The frame of a cherry pitter clamps to a table and carries a hand-pushed sleeve on a guide bar, and a rocking fruit trough. Datum: x along the table's edge, y in over the table, z up, table surface at z = 90.

- Table tops 15 to 25 mm thick. A 5/16-18 UNC screw at x 0, y 19 pushes up with 700 N through a pad 27 across and 3.7 high.
- Guide bar 10 × 12 (12 along y), held 14 deep. Its axis passes (39, 0, 203) and leans 38° toward +x; the seat is 14 down the axis. A 4 mm pin crosses it along the 10, 5.5 below the seat.
- Trough pivot at (−10.5, 0, 220.5): 5 mm split pin, 4.6 across, lugs 25.6 apart.
- Trough rests at (−27.3, 0, 239.8), sloping 14° down to +x.
- Tipped, it stops at (15.4, 0, 209.5) on a face sloping 44°, with 140 N.
- A palm may push 200 N straight down at x = 133.
- Acid juice, washing. 20,000 a year.

The 200 N push sets the material. It acts 123 mm out from the column's weakest section, a cross of 16 × 15 with ribs about 4.6 thick and a modulus near 175 mm³, so the stress is about 140 MPa. Grey iron would be too close to breaking, so I use ductile iron, cast in green sand and painted.

The mould parts in the column's plane, with ribs and pegs drafted away from it, and steps forward at the clamp to the widest line of the jaw and of the screw's boss. A flat parting would trap both. The jaw's underside and the boss's top, with the arm behind it, each have 1°, opening toward +y all the way from the clamp's back, as the sand between them can only leave that way; the jaw's top and the boss's underside have 1° toward +y too. Where these two run on behind the parting, for some 6 mm at most, they stand 6 × tan 1° = 0.1 mm against the draw, less than a grain of the sand. On the table the frame leans in by the same 1°, which is 2.6 mm at the trough's rest, and the loose pad follows it. The clamp's back has a rib behind it; 700 N at the screw puts about 58 MPa on its inner face, 52 of it from bending. The palm's push sets the jaw's width: 200 N at x = 133, with 700 N at the screw, puts the jaw's load at x = 26,600 / 900 = 30 and y = 13,300 / 900 = 15. On a small jaw that ends at x = 18 the frame would tip on its edge, so the jaw has wings that bear on the table out to x = ±38 at y = 15, where it takes 280 N to tip it. They are 8 mm thick: 900 N at x = 30 bends them beside the column's foot, at x = 10, with about 65 MPa. At 5 mm it would be about 170, more than in the column.

The guide's socket is broached 0.05 mm under the bar for a press fit, with a round hole 2 mm deeper for the chips. Its seat is milled, and so are the ends of the pivot boss, to 25 mm, which leaves the lugs 0.3 mm a side. The tail ends in the sloping rest. A flat land of 8 × 6 stops the tipped trough, with a tapered peg on each side of it.

The part in CadQuery (millimetres):

```python
"""Frame."""

import math

import cadquery as cq

DRAFT, STOCK, SIDE_STOCK = 2, 2, 1.5
FACE_DRAFT = 1  # on the clamp's flat faces, toward +y
THREAD_D = 7.94
SCREW_Y, NUT_Z, NUT_H, NUT_D = 19, 47.5, 10.5, 17
JAW_Z, JAW_T = 90, 8
JAW_OUTLINE = [(0, 42), (9.5, 21), (39, 21), (41, 8), (12, -7)]  # the wings bear out to x = 38, against the palm's push
BACK_W, BACK_T, BACK_RIB, BACK_RIB_H = 18, 4.4, 6.5, 11.5
SPINE = [(2.5, 93), (36, 168), (-21, 215), (-26.5, 233)]
SPINE_RADII = [20, 25]
WEB, RIB, RIB_T = 16, 15, 4.6
PIVOT = cq.Vector(-10.5, 0, 220.5)
PIVOT_D, PIVOT_W = 13, 25
PIN_HOLE = 5
PEG_AHEAD, PEG_L, PEG_ROOT, PEG_TIP = 11, 27, 8, 4
LAND_L, LAND_W = 8, 6  # flat land between the pegs
TAIL_X = -21
LEAN = 38
HEAD = cq.Location((39, 0, 203), (0, 1, 0), LEAN)
SOCKET_Z, SOCKET_L, SOCKET_W, SOCKET_H = -14, 22, 20, 18
GUIDE_T = 10
GUIDE_W = 12
FOOT_L = 14
FOOT_TIGHT = 0.05
CHIP_ROOM = 2
KEY_PIN_D, KEY_PIN_L, KEY_PIN_Z = 4, 20, -5.5  # ISO 8752 spring pin through the guide's foot
GUIDE = HEAD * cq.Location((0, 0, SOCKET_Z))
REACH = 33.5
SLOPE = 14
ROCK = 6
FLOOR = 16.5
WALL = 3.6
TROUGH = cq.Location(PIVOT, (0, 1, 0), SLOPE)
TIPPED = cq.Location(PIVOT, (0, 1, 0), ROCK) * cq.Location(PIVOT * -1)
SEAT_BACK = 1  # the trough's cherry seats stand this far behind the punches until it tips
SEATS = HEAD * cq.Location((-REACH - SEAT_BACK, 0, 0))
PLATE_T = 5
KEY_H = 1.6


def rounded_block(plane, length, height, width, radius, taper=DRAFT):
    """A cast block with round edges, drafted to both sides of its plane."""
    depth = width / 2
    inset = depth * math.tan(math.radians(taper))
    middle = cq.Sketch().rect(length, height).vertices().fillet(radius + 1)
    end = (
        cq.Sketch()
        .rect(length - 2 * inset, height - 2 * inset)
        .vertices().fillet(radius + 1 - inset)
    )
    front = cq.Workplane(plane).placeSketch(middle).extrude(depth, taper=taper)
    back = (
        cq.Workplane(plane)
        .placeSketch(middle, end.moved(cq.Location((0, 0, -depth))))
        .loft()
    )
    return front.union(back).faces("|Y").edges().fillet(radius).clean()


def upright(place):
    """The x-z plane of a place."""
    return cq.Plane(place * cq.Location((0, 0, 0), (1, 0, 0), 90))


def join(body, part, radius):
    """A body with a part added, and fillets where the two meet."""
    outline = cq.Compound.makeCompound(part.edges().vals())

    def on_seam(edge):
        point = cq.Vertex.makeVertex(*edge.positionAt(0.4).toTuple())
        return point.distance(part.val()) < 1e-3 < point.distance(outline)

    return body.union(part).edges().filter(on_seam).fillet(radius).clean()


def drafted_slab(low, high):
    """All between two heights, which close in toward +y so that the sand can leave that way."""
    fall = 50 * math.tan(math.radians(FACE_DRAFT))
    return (
        cq.Workplane("YZ", origin=(-50, 0, 0))
        .polyline([(-50, low - fall), (50, low + fall), (50, high - fall), (-50, high + fall)])
        .close()
        .extrude(100)
    )


def table_clamp():
    nut_top = NUT_Z + NUT_H
    # Lobed upper jaw, with a wing on each side
    jaw = (
        cq.Workplane("XY", origin=(0, 0, JAW_Z - 1))
        .polyline([(-x, y) for x, y in JAW_OUTLINE] + JAW_OUTLINE[:0:-1]).close()
        .extrude(JAW_T + 2)
        .edges("|Z").fillet(6)
        .intersect(drafted_slab(JAW_Z, JAW_Z + JAW_T))
        .faces("<Z or >Z").edges().fillet(1.5)
    )
    # Back, bent round into both jaws
    top, bottom = JAW_Z + 2.6, nut_top - 3  # the upper bend runs out into the jaw's underside
    t, end = BACK_T / 2, SCREW_Y - 6

    def lower_arm(along, out):
        """A point of the lower arm, from the centre of its bend. The arm dips toward +y by the draft."""
        dip = math.radians(FACE_DRAFT)
        return (3.5 + along * math.cos(dip) - out * math.sin(dip),
                bottom + 4.5 - along * math.sin(dip) - out * math.cos(dip))
    back = (
        cq.Workplane("YZ", origin=(-BACK_W / 2, 0, 0))
        .moveTo(8, top + t)
        .lineTo(5.5, top + t)
        .tangentArcPoint((-1 - t, top - 6.5), relative=False)
        .lineTo(-1 - t, bottom + 4.5)
        .tangentArcPoint(lower_arm(0, 4.5 + t), relative=False)
        .lineTo(*lower_arm(end - 3.5, 4.5 + t))
        .tangentArcPoint(lower_arm(end - 3.5, 4.5 - t), relative=False)
        .lineTo(*lower_arm(0, 4.5 - t))
        .tangentArcPoint((-1 + t, bottom + 4.5), relative=False)
        .lineTo(-1 + t, top - 6.5)
        .tangentArcPoint((5.5, top - t), relative=False)
        .lineTo(8, top - t)
        .tangentArcPoint((8, top + t), relative=False)
        .close()
        .extrude(BACK_W)
        .faces("|X").edges().fillet(1.5)
    )
    clamp = join(jaw, back, 1.5)
    # Rib round the back: one half, turned by the draft, and its mirror image
    rib = (
        cq.Workplane("YZ", origin=(-BACK_RIB / 2, 0, 0))
        .polyline([(-1, top + 2), (1 - BACK_RIB_H, top + 1.5), (-BACK_RIB_H, NUT_Z - 5.5), (2.5, NUT_Z - 6),
                   (SCREW_Y - 6, NUT_Z + 1), (SCREW_Y - 6, bottom), (-1, bottom)])
        .close()
        .extrude(BACK_RIB)
        .edges("|X").filter(lambda e: e.Center().z < NUT_Z - 5).fillet(8)
        .edges("|X").filter(lambda e: top < e.Center().z < top + 1.8).fillet(4)
        .faces(">X").edges().filter(lambda e: e.Center().y < -2 or e.Center().z < NUT_Z).fillet(2.4)
        .rotate((0, 0, 0), (0, 0, 1), -DRAFT)
        .intersect(cq.Workplane("XY").box(BACK_W, 100, 200, centered=(False, True, False)))
        .mirror("YZ", union=True)
    )
    # Boss for the thumbscrew
    nut = (
        cq.Workplane("XY", origin=(0, SCREW_Y - 3, nut_top))
        .slot2D(6 + NUT_D + 1.5, NUT_D + 1.5, 90)
        .extrude(-NUT_H, taper=5)
        .intersect(drafted_slab(NUT_Z, nut_top))
        .faces("<Z or >Z").edges().fillet(1.2)
    )
    return clamp.union(rib).union(nut)


def cross_section(size):
    a, b, t = WEB / 2, RIB / 2, RIB_T / 2
    quarter = [(a, t - 0.2), (t + 0.4, t + 0.2), (t - 0.2, b)]
    half = quarter + [(-x, y) for x, y in reversed(quarter)]
    points = half + [(-x, -y) for x, y in half]
    outline = cq.Wire.makePolygon([cq.Vector(x * size, y * size, 0) for x, y in points], close=True)
    section = cq.Face.makeFromWires(outline)
    return section.fillet2D(2 * size, section.Vertices()).outerWire()


def rounded_line(points, radii):
    """A line through points of the x-z plane, with round corners."""
    points = [cq.Vector(x, z, 0) for x, z in points]
    line = cq.Workplane("XZ").moveTo(points[0].x, points[0].y)
    for before, corner, after, radius in zip(points, points[1:], points[2:], radii):
        back, ahead = (before - corner).normalized(), (after - corner).normalized()
        setback = radius / math.tan(back.getAngle(ahead) / 2)
        start, end = corner + back * setback, corner + ahead * setback
        line = line.lineTo(start.x, start.y).tangentArcPoint((end.x, end.y), relative=False)
    return line.lineTo(points[-1].x, points[-1].y).wire().val()


def column():
    """The cross-ribbed column and arm, flared at the foot, and the tail that the trough rests on."""
    tail = TROUGH * cq.Location((TAIL_X, 0, FLOOR - WALL / 2))
    path = rounded_line(SPINE, SPINE_RADII)

    def at(t, size=1):
        along = path.tangentAt(t)
        place = cq.Plane(path.positionAt(t), cq.Vector(0, 1, 0).cross(along), along)
        return cross_section(size).moved(cq.Location(place))

    # The even stretch has only the first bend in it
    first, last = path.positionAt(0.1), path.positionAt(0.84)
    stretch = rounded_line([(first.x, first.z), SPINE[1], (last.x, last.z)], SPINE_RADII[:1])
    bar = cq.Solid.sweep(at(0.1), [], stretch)
    foot_place = cq.Location((SPINE[0][0] - 0.5, 0, JAW_Z + 2))
    foot = cq.Solid.makeLoft([cross_section(1.35).moved(foot_place), at(0.045, 1.07), at(0.1)])
    arm = cq.Solid.makeLoft([at(0.84), at(0.9), at(0.96, 0.9), cross_section(0.48).moved(tail)])
    return (
        cq.Workplane(obj=bar)
        .union(cq.Workplane(obj=foot))
        .union(cq.Workplane(obj=arm))
        .faces(cq.selectors.NearestToPointSelector(tail.toTuple()[0])).edges().fillet(0.5)
    )


def frame_casting():
    # Pivot boss, with stock on its ends
    pivot = (
        cq.Workplane(upright(TROUGH))
        .circle(PIVOT_D / 2 + 0.5)
        .extrude(PIVOT_W / 2 + SIDE_STOCK, taper=DRAFT)
        .mirror("XZ", union=True)
    )
    # Fin on the arm, with the land that stops the tipped trough and the pegs beside it
    fin = rounded_block(upright(SEATS * cq.Location((5, 0, SOCKET_Z - 6))), 44, 11, RIB_T + 0.8, 1.5)
    land = TIPPED * SEATS * cq.Location((PEG_AHEAD, 0, -KEY_H - PLATE_T))
    pegs = (
        cq.Workplane(upright(land * cq.Location((0, 0, -PEG_ROOT / 2 - 0.3))))
        .circle(PEG_ROOT / 2)
        .extrude(PEG_L, taper=math.degrees(math.atan2(PEG_ROOT - PEG_TIP, 2 * PEG_L)))
        .faces("<Y").edges().fillet(1.5)
        .mirror("XZ", union=True)
    )
    pegs = pegs.union(
        cq.Workplane(cq.Plane(land))
        .placeSketch(cq.Sketch().rect(LAND_L, LAND_W).vertices().fillet(2))
        .extrude(-PEG_ROOT, taper=-5)
    )
    # Boss for the guide, with stock on its top
    boss = rounded_block(upright(HEAD * cq.Location((0, 0, SOCKET_Z + (STOCK - SOCKET_H) / 2))),
                         SOCKET_L, SOCKET_H + STOCK, SOCKET_W, 3)
    casting = table_clamp().union(column()).union(pivot).union(fin).union(pegs)
    return join(casting, boss, 1.2)


guide = cq.Plane(GUIDE)
pivot = cq.Workplane(upright(TROUGH))
facing = pivot.workplane(offset=PIVOT_W / 2).circle(PIVOT_D / 2 + 1).extrude(2 * SIDE_STOCK)
pin_hole = (
    cq.Workplane(upright(TROUGH))
    .workplane(offset=-PIVOT_W / 2)
    .circle(PIN_HOLE / 2)
    .extrude(PIVOT_W)
)
thread = cq.Workplane("XY", origin=(0, SCREW_Y, NUT_Z + NUT_H)).circle(THREAD_D / 2).extrude(-NUT_H - 1)

frame = (
    frame_casting()
    .cut(cq.Workplane(guide).box(SOCKET_L + 4, SOCKET_W + 4, 2 * STOCK, centered=(True, True, False)))
    .cut(thread)
    .cut(pin_hole)
    .cut(facing)
    .cut(facing.mirror("XZ"))
)

# Socket for the guide, and the hole for its pin
socket = cq.Workplane(guide).rect(GUIDE_T - FOOT_TIGHT, GUIDE_W - FOOT_TIGHT).extrude(-FOOT_L)
chip_room = cq.Workplane(guide).circle(GUIDE_T / 2 - 0.25).extrude(-FOOT_L - CHIP_ROOM)
key_pin = (
    cq.Workplane(cq.Plane(GUIDE * cq.Location((SOCKET_L / 2, 0, KEY_PIN_Z), (0, 1, 0), 90)))
    .circle(KEY_PIN_D / 2)
    .extrude(KEY_PIN_L + 1, both=True)
)
frame = frame.cut(socket).cut(chip_room).cut(key_pin)

result = frame
```
